This part closes the bottom of a stovetop kettle and takes up the heat. Take the hob's surface and the kettle's vertical axis as datum.

The kettle's wall comes down as a plain cylinder of 96.9 mm outside radius, from 21 mm above the hob to its cut edge at 15 mm. Above 21 mm it curves inward. The two are joined by a watertight weld round the outside, which must stay clear of the hob and not show as a step.

It must work on gas and on induction, on cooking zones 145 to 180 mm across, and must not rock when hot. It carries 3 L of water, 30 N, and meets boiling water inside and flame outside. We need 200,000 a year.

Induction needs a magnetic steel, and the part must also weld and resist boiling water. That points to titanium-stabilised 430 stainless, 0.6 mm thick. It is a shallow pan: blanked, drawn once and trimmed.

The rim has the wall's 96.9 mm as its inside radius and rises to 20 mm, so it laps 5 mm over the wall and keeps the weld well above the hob. After welding, its top 3 mm is ground to a taper that runs into the wall, and the seam is polished and passivated.

A heel of 15 mm radius draws easily. It puts the standing ring at 165 mm across, between the smallest and largest zones. The centre is 0.8 mm hollow, so the kettle stands on that ring and doesn't rock. Two round beads, 1 mm high at radii of 28 and 56 mm, take up the hot face's growth.

The model, in CadQuery:

```python
"""Base."""

import math
import cadquery as cq

WALL = 0.6
BODY_R, HEEL_R = 97.5, 15
HOB_R, HOB_HOLLOW = BODY_R - HEEL_R, 0.8  # the kettle stands on its heel, and the hob face is slightly concave
RINGS, RING_R, RING_H = [(28, HOB_HOLLOW), (56, 0.5)], 4, 1  # two beads (radius, level) take up the hot face's growth
SEAM_Z = 20
BLEND = [(BODY_R, SEAM_Z - 3), (BODY_R - 0.45, SEAM_Z)]  # the welded rim is ground to a taper towards the kettle's wall
BASE = [(0, HOB_HOLLOW, 0),
        *[row for r, z in RINGS for row in ((r - RING_R, z + RING_R, RING_R), (r, z + RING_H - RING_R, -RING_R), (r + RING_R, z + RING_R, RING_R))],
        (HOB_R, HEEL_R, HEEL_R), (BODY_R, SEAM_Z, 0)]


def tangents(rows, left=0):
    """The straights of a course, each as its two ends, moved to the left."""
    straights = []
    for (x0, y0, r0), (x1, y1, r1) in zip(rows, rows[1:]):
        way = math.atan2(y1 - y0, x1 - x0) - math.asin((r1 - r0) / math.hypot(x1 - x0, y1 - y0))
        right = cq.Vector(math.sin(way), -math.cos(way))
        straights.append((cq.Vector(x0, y0) + right * (r0 - left), cq.Vector(x1, y1) + right * (r1 - left)))
    return straights


def course(line, rows, left=0):
    """Draws a course on from the start of its first straight."""
    straights = tangents(rows, left)
    for (a, b), (c, d), (x, y, r) in zip(straights, straights[1:], rows[1:]):
        outward = ((b - a).normalized() - (d - c).normalized()).normalized()
        middle = cq.Vector(x, y) + outward * abs(r - left)
        line = line.lineTo(b.x, b.y).threePointArc((middle.x, middle.y), (c.x, c.y))
    end = straights[-1][1]
    return line.lineTo(end.x, end.y)


def strip(rows, left):
    """Section of a sheet of that thickness along a course."""
    back = [(x, y, -r) for x, y, r in reversed(rows)]  # the same course, run the other way
    near, far = tangents(rows)[0][0], tangents(back, -left)[0][0]
    section = course(cq.Workplane("YZ").moveTo(near.x, near.y), rows)
    return course(section.lineTo(far.x, far.y), back, -left).close()


def spun(rows, wall):
    """A round shell; the course is its outer face."""
    return strip(rows, wall).revolve(360, (0, 0), (0, 1))


blend = (
    cq.Workplane("YZ")
    .polyline([BLEND[0], (BODY_R, SEAM_Z), BLEND[1]])
    .close()
    .revolve(360, (0, 0), (0, 1))
)
base = spun(BASE, WALL).cut(blend)

result = base
```
